A corrugated air conduit, 25 mm across, climbs past a robot's shoulder joint. It needs one holder there, so that it turns with the upper arm and doesn't rub on the joint.

Take the joint's axis as datum, with x along the upper arm. The conduit runs parallel to x. Its middle passes 112 mm from the axis, 124 mm behind the joint's face. At that spot the painted aluminium housing is flat, 92 mm from the axis, for x below zero. Beyond zero it curves away, on a radius of 92 mm about the axis, and blends into the arm's branch. The branch is a round of 90 mm radius along x, with its middle 110 mm behind the joint's face, and the blend's radius is 6 mm.

The housing offers two M5 threads on the conduit's line, at x = -3 and x = 33 mm. Only the pull of conduit and hoses acts on the holder, but it does so with every cycle. 100 a year.

The hard part is the contact face, which must follow a flat, a curve and a blend. Sintered PA12 makes that shape without a tool, which suits 100 a year. It is tough enough for repeated pulls and soft on the paint.

The base is 50 mm long and 32 mm wide. Its outer face is flat, 98 mm from the axis, and its underside copies the housing. It is 6 mm thick over the flat and grows thicker where the housing falls away, so the second screw is longer than the first.

A closed eye holds the conduit: 25 mm bore, 6 mm wall, 20 mm long. It sits between the two screws and leaves both heads free for a key. The screws lie under the conduit's line, so the holder is fastened first and the conduit threaded through afterwards. Their button heads are 2.75 mm high, but the conduit passes only 1.5 mm over the base. On the flat face they would stand 1.25 mm into the conduit and chafe it with every cycle. So each head sits in a counterbore 10 mm wide and 2 mm deep. The heads clear the conduit by 0.75 mm, and 4 mm of the base is left under the first.

CAD program (CadQuery, mm):

```python
"""Shoulder clamp."""

import cadquery as cq

SHOULDER_R, SHOULDER_HIGH, SHOULDER_BLEND = 92, 234, 6
BRANCH_Z, BRANCH_R, BRANCH_L = 110, 90, 130
CONDUIT_D = 25
CLAMP_W = 20
CLAMP_WALL = 6
SHOULDER_CLAMP_AT, SHOULDER_CLAMP_PITCH, SHOULDER_CLAMP_OUT = (15, 124), 36, 112
CLEAR = {3: 3.4, 4: 4.5, 5: 5.5, 6: 6.6, 8: 9, 10: 11, 12: 13.5, 14: 15.5}


def housing_skin():
    """The housing where the clamp sits: round over the branch, flat towards the back."""
    r = SHOULDER_R
    branch = (
        cq.Workplane(cq.Plane((0, 0, BRANCH_Z), (0, 0, 1), (1, 0, 0)))
        .circle(BRANCH_R)
        .extrude(BRANCH_L)
    )
    return (
        cq.Workplane("XY")
        .moveTo(0, -r)
        .threePointArc((r, 0), (0, r))
        .lineTo(-r, r)
        .lineTo(-r, -r)
        .close()
        .extrude(SHOULDER_HIGH)
        .union(branch)
        .edges()
        .filter(lambda edge: edge.geomType() not in ("LINE", "CIRCLE"))
        .fillet(SHOULDER_BLEND)
    )


x, z = SHOULDER_CLAMP_AT
face = SHOULDER_R + CLAMP_WALL

conduit = cq.Workplane("YZ", origin=(x, -SHOULDER_CLAMP_OUT, z))
clamp = (
    cq.Workplane("XY", origin=(x, -face, z))
    .box(SHOULDER_CLAMP_PITCH + 14, CLAMP_WALL + 12, 32, centered=(True, False, True))
    .union(conduit.circle(CONDUIT_D / 2 + CLAMP_WALL).extrude(CLAMP_W / 2, both=True))
    .cut(conduit.circle(CONDUIT_D / 2).extrude(CLAMP_W / 2, both=True))
    .cut(housing_skin())
)

# sinks the button heads clear of the conduit
clamp = (
    clamp.copyWorkplane(cq.Workplane("XZ", origin=(x, -face, z)))
    .rarray(SHOULDER_CLAMP_PITCH, 1, 2, 1)
    .cboreHole(CLEAR[5], 10, 2, 14)
)

result = clamp
```
